- **Purpose:** left or right wall of a clear display case. It holds the shelf ends and one pivot of the front cover.
- **Datum:** lower front corner, on the bottom plate; y to the rear, z up.
- **Fixed neighbours, all acrylic:** back panel at y = 76. Top plate from z = 340 to 343, starting at y = 8.9. Five 2 mm shelves end on the inner face from y = 9.5 back, with undersides at z = 55, 112, 169, 226 and 283.
- **Cover:** turns through 192° on an ear 3 by 4.6 mm in section, reaching 2.5 mm into the wall, with its axis at y = 6, z = 338.5. The ear drops in and lifts out from above, even while turning. Raised, the cover is guided sideways by a horn that bears on the inner face up to 4.5 mm below the axis.
- **Load:** 1.5 N from the ear and about 1 N from each shelf end. With the case off the wall, the raised cover leans on the top plate's edge, and each ear then presses forward on the wall with up to about 20 N.
- **Room:** 4 mm outward from the shelf ends.
- **Needed:** 4,000 a year, for both sides.

A clear wall that joins acrylic on three edges and its inner face is best made of acrylic itself: 3 mm sheet, laser cut, annealed at 80 °C so that the cut edges don't craze in the solvent, and solvent cemented. It takes the ear's 2.5 mm with 0.5 mm to spare.

The pivot is a notch open upward. Its round seat is 5.8 mm across, and the ear's diagonal is √(3² + 4.6²) = 5.49 mm, so the ear turns with 0.31 mm of play. The flanks rise straight at the full 5.8 mm, so an ear lifted at any angle can't wedge.

That leaves a post 3.1 mm wide in front, about as wide as the sheet is thick. The post rises to z = 343, level with the top plate and 4.5 mm above the axis. Its top corners are rounded to 1 mm and lead the ear in. Even at the post's tip, the ear's 20 N would bend it with only 20 × 4.5 / (3 × 3.1² / 6) = 19 MPa, against about 70 MPa for the strength of acrylic.

The seat ends 2.9 mm below the axis, so the horn still finds 1.6 mm of wall beneath it. Every cut goes straight through, so one part serves both sides.

The part in CadQuery (millimetres):

```python
"""Side. Side wall; the post in front of the pivot notch rises level with the top plate.

Drawn flat from the lower front corner: x runs to the rear, y up and z through the sheet.
HEIGHT and PIVOT_Z count from the case's underside, one WALL below that corner.
"""

import cadquery as cq

HEIGHT = 346
DEPTH = 79
WALL = 3  # sheet of the frame and the back
INNER_H = HEIGHT - 2 * WALL
FRAME_D = DEPTH - WALL
PIVOT_Y, PIVOT_DOWN = 6, 4.5  # from the front and the top; deep enough to keep the raised cover's ears
PIVOT_Z = HEIGHT - PIVOT_DOWN
PIVOT_D = 5.8  # the seat
POST_W, POST_R = PIVOT_Y - PIVOT_D / 2, 1

side = (
    cq.Workplane("XY")
    .lineTo(FRAME_D, 0)
    .lineTo(FRAME_D, INNER_H)
    .lineTo(PIVOT_Y + PIVOT_D / 2, INNER_H)
    .lineTo(PIVOT_Y + PIVOT_D / 2, PIVOT_Z - WALL)
    .threePointArc((PIVOT_Y, PIVOT_Z - WALL - PIVOT_D / 2), (POST_W, PIVOT_Z - WALL))
    .lineTo(POST_W, INNER_H + WALL)
    .lineTo(0, INNER_H + WALL)
    .close()
    .extrude(WALL)
    .edges("|Z and >Y")
    .fillet(POST_R)
)

result = side
```
